- Lower half of a clamp that holds an underwater vehicle's cable. It is also the vehicle's rear foot on deck.
- Datum: the cable's axis, which lies in the split between the halves. The deck is 17.6 mm below it.
- The upper half has a flat face, 24 mm along the cable and 36 mm across, with a 90 degree V-groove. The groove is half of a square with 10 mm sides.
- The cable wears a rubber boot, 11 mm in diameter.
- Two captive M4 nuts, 3.2 mm thick, sit 4 mm above the split, 12 mm either side of the cable and midway along the face.
- The vehicle is lifted by this cable, up to 26 N while water drains from it, often with a jerk. On deck this foot carries about 9 N.
- Must come off with a screwdriver.
- Pool and sea water.
- 16 a year.

The cap has to grip rubber and stand on the floor, so it is a plain block: 24 x 36 mm to match the upper half, and 17.6 mm high to reach the deck.

A matching V-groove runs through its top. The two grooves close to a 10 mm square round an 11 mm boot, so the rubber is squeezed by 0.5 mm at each of the four flats. I estimate that this holds the cable to about 200 N, to be tested; lifting needs 26.

The screw heads bear 11 mm below the split. M4 x 20 screws then reach 9 mm above it, right through the nuts. The counterbores are 6.6 mm deep, so the 3.1 mm heads stay 3.5 mm off the deck and are not worn.

It is printed solid in ABS, with the split face on the bed so that it closes flat. Below the groove 10.5 mm of material remains. The upright edges are rounded by 2 mm, and the foot's edge has a small chamfer.

The part in CadQuery (millimetres):

```python
"""Clamp cap. Two screws draw it shut on the clamp's upper half, at z = 0. Its underside is the vehicle's rear foot"""

from math import asin, cos, sin
import cadquery as cq

FITTING_D = 25
LEAD_IN = 0.6
WIDTH = 160
TRIM_T = 1.5
TRIM_BACKING = 3
TRIM_BARS = (-4.5, 4.5)
TRIM_HEAD_H = 2.75
TRIM_HEAD_FLAT = 3.8
M4_CLEAR = 4.5
M4_HEAD_D = 8
PRINT_PLAY = 0.4
TRAY_T = 3
TRAY_R = 190
MESH_PITCH = 8
TRAY_MID_R = TRAY_R + TRAY_T / 2
TRAY_TOUCH = asin(WIDTH / 2 / (TRAY_R - FITTING_D / 2))
TETHER_DROP = 21
CLAMP_W = 36
CLAMP_FRONT = -2
CLAMP_L = 24
CLAMP_MIDDLE, CLAMP_END = CLAMP_FRONT + CLAMP_L / 2, CLAMP_FRONT + CLAMP_L
CLAMP_SCREWS = 24
CLAMP_SEAT = 11
CLAMP_FLATS = 10
TRIM_LEAN = TRIM_BARS[1] * MESH_PITCH / TRAY_MID_R
TRIM_UNDER = -TRAY_R - TRAY_T - TRIM_BACKING * TRIM_T
TRAY_AXIS_Z = (TRIM_HEAD_H - TRIM_UNDER) * cos(TRIM_LEAN) + TRIM_HEAD_FLAT / 2 * sin(TRIM_LEAN)
RAIL_Z = TRAY_AXIS_Z - (TRAY_R - FITTING_D / 2) * cos(TRAY_TOUCH)
CLAMP_CAP_H = round(RAIL_Z - TETHER_DROP, 1)


def row(count, pitch):
    return [(k - (count - 1) / 2) * pitch for k in range(count)]


def clamp_groove(z):
    """The square that the two V-grooves close to, about the tether at height z."""
    return (
        cq.Workplane("YZ", origin=(0, 0, z))
        .transformed(rotate=(0, 0, 45))
        .rect(CLAMP_FLATS, CLAMP_FLATS)
    )


CLAMP_HOLES = [(CLAMP_MIDDLE, y) for y in row(2, CLAMP_SCREWS)]

cap = (
    cq.Workplane("XY")
    .center(CLAMP_MIDDLE, 0)
    .rect(CLAMP_L, CLAMP_W)
    .extrude(-CLAMP_CAP_H)
    .edges("|Z")
    .fillet(2)
    .faces("<Z")
    .edges()
    .chamfer(LEAD_IN)
    .cut(clamp_groove(0).extrude(CLAMP_END, both=True))
    .faces("<Z")
    .workplane(origin=(0, 0, 0))
    .pushPoints(CLAMP_HOLES)
    .cboreHole(M4_CLEAR, M4_HEAD_D + 2 * PRINT_PLAY, CLAMP_CAP_H - CLAMP_SEAT)
)

result = cap
```
